One hub is to serve two joints of a moving figure. In both it sits on a 25 mm ground shaft and turns with it. In the wing up to 190 N m passes between them, and changes direction all day. It has to come off the shaft for repair.

Measure along the shaft from the hub's middle. In a wing, three steel tubes are welded on from one side, square to the shaft: 25 mm at +25, 20 mm at 0 and 19 mm at -21. The first stands 6.7 mm off the shaft's centre line, the last 5.7 mm off the other way. In the neck, two cheek plates are threaded over the hub and welded, with outer faces at -42 and +38; they must line up with each other. There the bearings' inner rings begin at ±56. Three a figure, 180 a year.

Square bar answers both uses. The wing's tubes are sawn straight and butt on a flat side, and the neck's cheeks get square windows that line them up without a jig.

The size comes from the largest tube: at 6.7 mm off centre, its edge is 6.7 + 12.5 = 19.2 mm out, just inside half of a 40 mm bar. A length of 96 mm leaves 6 and 10 mm outside the cheeks for welds, and 8 mm to each bearing.

A cross hole in the middle takes an 8 mm spring pin, which drives in both directions without play and can be knocked out. At 190 N m each shear plane gets 190 / 0.025 = 7.6 kN; such a pin bears about 21 kN.

Mild steel S235 welds well. The bar is sawn and drilled, and the 25 mm bore is reamed after welding, because heat pulls it out of round. A 1 mm lead-in at each end guides the shaft.

The model, in FreeCAD:

```python
"""Main hub. z runs along the shaft from one end, so the hub's middle, from which the brief measures, is at z = 48."""

import FreeCAD as App
import Part
from FreeCAD import Vector

HUB_25 = 40
HUB_25_L = 96
LEAD_IN = 1


def peg(a, b, d):
    a, b = Vector(*a), Vector(*b)
    return Part.makeCylinder(d / 2, (b - a).Length, a, b - a)


def bore_with_lead_in(d, length):
    r = d / 2
    bore = Part.makeCylinder(r, length)
    bottom = Part.makeCone(r + LEAD_IN, r, LEAD_IN)
    top = Part.makeCone(r, r + LEAD_IN, LEAD_IN, Vector(0, 0, length - LEAD_IN))
    return bore.multiFuse([bottom, top]).removeSplitter()


def hub(size, length, bore, pin):
    """Square bar along z with a reamed bore, and a pin's hole along y through its middle."""
    seat = bore_with_lead_in(bore, length)
    bar = Part.makeBox(size, size, length, Vector(-size / 2, -size / 2, 0))
    return bar.cut(seat).cut(peg((0, -size, length / 2), (0, size, length / 2), pin))


def make_main_hub():
    return hub(HUB_25, HUB_25_L, 25, 8)


result = make_main_hub()
Part.show(result)
```
